One end of a robot vacuum's sweeping roller is driven; the other needs a plain bearing that comes out with the roller when the owner cleans it.

Datum: inner face of the end plate, on the roller's axis; z outward.

- Roller journal: moulded in one with the roller's core, in nylon with 30% glass (PA6-GF30); 4.0 mm, steady from z -1.8, where the roller's end face stands, to a clip at z 5.15. The clip is 7 mm across.
- End plate: 5 mm thick, with a slot 9.2 mm wide that is open below and ends 4.6 mm above the axis.
- A removable guard closes the slot 4.55 mm below the axis.
- The bearing must not turn in the slot or slip outward through it.
- 850 rpm; radial load about 2 N, and 7 N in a jam.
- Dust, hair and water; nobody oils it.
- 50,000 a year.

Without oil and with water about, I choose acetal, which slides well dry and hardly swells. The load is small: 2 N on 4 × 6.5 mm is 0.08 MPa, at a sliding speed of 0.18 m/s. The weak spot is the journal: once dust has worn through its skin, its glass fibres can scour the acetal. The bore's wear is still to be measured on moulded rollers, run in dust.

The slot suggests a square body. At 8.9 mm it slides in from below with 0.3 mm to spare, and its flats keep it from turning. It is 5 mm long, as thick as the plate. A round flange, 12 mm across and 1.5 mm thick, stays inside and can't pass through the slot. It also fills most of the gap to the roller, leaving 0.3 mm.

The bore is 4.25 mm, loose enough for fine dust and for a roller that goes in at a tilt, with a lead-in at the flange. It is injection moulded between two plates; the gate is on the flange's edge, away from the bore.

CAD program (build123d, mm):

```python
"""Roller bush."""

import math
from functools import cache
from build123d import *

DRAFT = 0.6
JOURNAL = 4


def outline(points, blends=None):
    """A polygon; blends is one corner radius for all, or {corner: radius}."""
    with BuildSketch() as sketch:
        Polygon(*points, align=None)
        for k, r in (blends if isinstance(blends, dict) else {}).items():
            fillet(sketch.vertices().sort_by_distance(points[k])[0], r)
        if blends and not isinstance(blends, dict):
            fillet(sketch.vertices(), blends)
    return sketch.sketch


def drafted(sketch, z0, z1, slope=DRAFT):
    """The sketch at z0, extruded to z1 and drawn in by the draft (out, if it is negative)."""
    way = Vector(0, 0, math.copysign(1, z1 - z0))
    with BuildPart() as part:
        extrude(sketch.moved(Pos(0, 0, z0)), abs(z1 - z0), dir=way)
        if slope:
            draft([f for f in part.faces() if abs(f.normal_at().Z) < 0.5], Plane((0, 0, z0), z_dir=way), slope)
    return part.part


def block(x0, x1, y0, y1, z0, z1, r=0, slope=DRAFT):
    """A rib, pad or pocket with its size at z0."""
    return drafted(outline([(x0, y0), (x1, y0), (x1, y1), (x0, y1)], r), z0, z1, slope)


def boss(x, y, d, z0, z1, slope=DRAFT):
    """A round boss or pocket of diameter d at z0."""
    place = Plane((x, y, z0), x_dir=(1, 0, 0), z_dir=(0, 0, z1 - z0))
    if not slope:
        return Solid.make_cylinder(d / 2, abs(z1 - z0), place)
    return Solid.make_cone(d / 2, d / 2 - abs(z1 - z0) * math.tan(math.radians(slope)), abs(z1 - z0), place)


def bore(x, y, d, z0, z1):
    return boss(x, y, d, z0, z1, 0)


def mouth(x, y, d, z, way, size=0.4):
    """Lead-in of a hole that runs from z along way."""
    return Solid.make_cone(d / 2 + size, d / 2 - 0.1, size + 0.1, Plane((x, y, z), x_dir=(1, 0, 0), z_dir=(0, 0, way)))


@cache
def make_roller_bush():
    """z = 0 is the inner face of the end plate; z points outward."""
    with BuildPart() as bush:
        add([block(-4.45, 4.45, -4.45, 4.45, 0, 5, 1), bore(0, 0, 12, 0, -1.5)])
        add([bore(0, 0, JOURNAL + 0.25, -2, 6), mouth(0, 0, JOURNAL + 0.25, -1.5, 1)], mode=Mode.SUBTRACT)
    return bush.part


result = make_roller_bush()
```
